Where the lower end of a treadmill's 38 mm handrail meets the post, a 4 mm gap and a screw are left in view, and this cap hides them from hands and eyes. The post's edge is rounded to a radius of 20 mm; from the centre of that rounding the rail runs off roughly square, its tube beginning at 24 mm, and an M8 button-head screw, 14 mm across and 4.4 mm high, sits on the tube's underside at 44 mm. It carries only knocks from hands, indoors, and 4,000 are made a year.

A cap that only covers should cost little and need no fixing of its own. I mould it in ABS as a sleeve that is slid onto the rail before the rail is fitted. The screw then goes in through a well in the sleeve's side. Its 14 mm head stands in the 14.5 mm well and keeps the cap from sliding or turning.

The sleeve ends 66 mm from the centre of the post's rounding. Its bore tapers from 39.6 to 38.4 mm, which gives draft along the axis and a close fit at the visible end. The wall is a little under 3 mm.

At the post, the mouth is cut to a radius of 22 mm, 2 mm clear of the rounded edge, and the sides reach a little way round it. A hood surrounds the well and is hollowed out to keep its walls thin. The mould opens along the axis, and a slide forms the well.

CAD program (FreeCAD, mm):

```python
"""Rail cap."""

import math

import FreeCAD as App
import Part
from FreeCAD import Vector

POST_T = 40
BAR_D = 38
TONGUE_BOLT = 44
COLLAR_D, COLLAR_L, COLLAR_FOOT = 44, 66, 8


def cone(bottom_radius, top_radius):
    return Part.makeCone(bottom_radius, top_radius, COLLAR_L)


def outline(corner_radius, z):
    # The corner centres stay put; wall and taper only change the radius.
    length, width = 24 - 2 * 6, 25 - 2 * 6
    corner = Vector(COLLAR_D / 2 - 2 - length / 2, -width / 2, z)
    return Part.makePlane(length, width, corner).makeOffset2D(corner_radius).OuterWire


def collar_body(wall=0):
    """The lower rail cap along Z: a sleeve with a hood over the screw."""
    height = COLLAR_L - 5 - wall
    inset = height * math.tan(math.radians(1.5))
    hood = Part.makeLoft([outline(6 - wall, 0), outline(6 - wall - inset, height)], True, True)
    return cone(COLLAR_D / 2 + 0.6 - wall, COLLAR_D / 2 - 0.2 - wall).fuse(hood)


def collar_mouth():
    """Where the post lies."""
    post = Part.makeCylinder(POST_T / 2 + 2, 100, Vector(-50, 0, 0), Vector(1, 0, 0))
    foot = Part.makeBox(100, 100, 2 * COLLAR_FOOT, Vector(-50, -50, -COLLAR_FOOT))
    return post.fuse(foot)


def collar_well():
    """The screw's head sits in here, on the tube."""
    return Part.makeCone(7.2, 8, 60 - 16, Vector(16, 0, TONGUE_BOLT), Vector(1, 0, 0))


hollow = collar_body(2.2).cut(cone(COLLAR_D / 2 - 0.1, COLLAR_D / 2 + 0.5))
cap = collar_body().cut(cone(BAR_D / 2 + 0.9, BAR_D / 2 + 0.2))
for room in (hollow, collar_mouth(), collar_well()):
    cap = cap.cut(room)

result = cap.removeSplitter()
Part.show(result)
```
